One part must drive a camera's hollow pan spindle and also hold the spindle up in its bearings.

Datum: the top face of the upper bearing's inner ring, 17 mm bore and 19.9 mm outside. The stationary outer ring and its housing end at the same height. The spindle rises 9.5 mm above the datum and is threaded M17 x 1 except for its lowest 1 mm. A 2 mm pitch round-tooth belt, 6 mm wide, runs centred 5.75 mm up from a 48-tooth pulley that has a flange above the belt only; the ratio must be 1:1. A bridge crosses 11 mm above the datum on posts 22 mm from the axis.

The camera hangs from this part: 210 N in a hard landing. Drive torque peaks at 0.08 N m in both directions, and nothing may work loose. Make 60 a year.

The pulley is its own nut. It screws on to the spindle, pulls the bearings together and carries the camera, so no separate nut takes up height under the bridge. It is turned from 6061, with the 48 grooves milled.

A nose 19.6 mm across and 1 mm high touches only the inner ring. It lifts the 34 mm flange clear of the stationary ring and housing. That flange keeps the belt from dropping; the motor's pulley guards the upper edge. The toothed face is 7.5 mm for a 6 mm belt and ends level with the spindle.

The bore opens to 17.8 mm for the first 2.6 mm, to clear the unthreaded part of the spindle. The remaining 6.9 mm of M17 x 1 carries 210 N at about 1 MPa.

Because the torque reverses, an M3 set screw locks the thread. It enters at mid-belt height and sits below the tooth roots, out of the belt's way.

The part in CadQuery (millimetres):

```python
"""Pan pulley."""

import cadquery as cq

PAN_BEARING = (17, 26, 5, 19.9)
TEETH, PULLEY_D, GROOVE_D, GROOVE_R, PULLEY_FLANGE_D, PULLEY_FACE = 48, 30.05, 1.2, 14.87, 34, 7.5  # GT2
PAN_PULLEY_HUB = 2


def pulley_teeth():
    grooves = cq.Workplane("XY").polarArray(GROOVE_R, 0, 360, TEETH).circle(GROOVE_D / 2).extrude(PULLEY_FACE)
    return cq.Workplane("XY").circle(PULLEY_D / 2).extrude(PULLEY_FACE).cut(grooves)


PAN_PULLEY_MOUTH, PAN_PULLEY_RELIEF, PAN_PULLEY_NOSE = PAN_BEARING[0] + 0.8, 2.6, PAN_BEARING[3] - 0.3
SET_SCREW_Z = PAN_PULLEY_HUB + PULLEY_FACE / 2

teeth = pulley_teeth().translate((0, 0, PAN_PULLEY_HUB))
flange = cq.Workplane("XY", origin=(0, 0, 1)).circle(PULLEY_FLANGE_D / 2).extrude(PAN_PULLEY_HUB - 1)
bore = cq.Workplane("XY").circle(PAN_BEARING[0] / 2).extrude(PAN_PULLEY_HUB + PULLEY_FACE)
mouth = cq.Workplane("XY").circle(PAN_PULLEY_MOUTH / 2).extrude(PAN_PULLEY_RELIEF)
set_screw = cq.Workplane("YZ", origin=(0, 0, SET_SCREW_Z)).circle(3 / 2).extrude(PULLEY_D)

pulley = (
    cq.Workplane("XY")
    .circle(PAN_PULLEY_NOSE / 2)
    .extrude(1)
    .union(flange)
    .union(teeth)
    .cut(bore)
    .cut(mouth)
    .cut(set_screw)
)

result = pulley
```
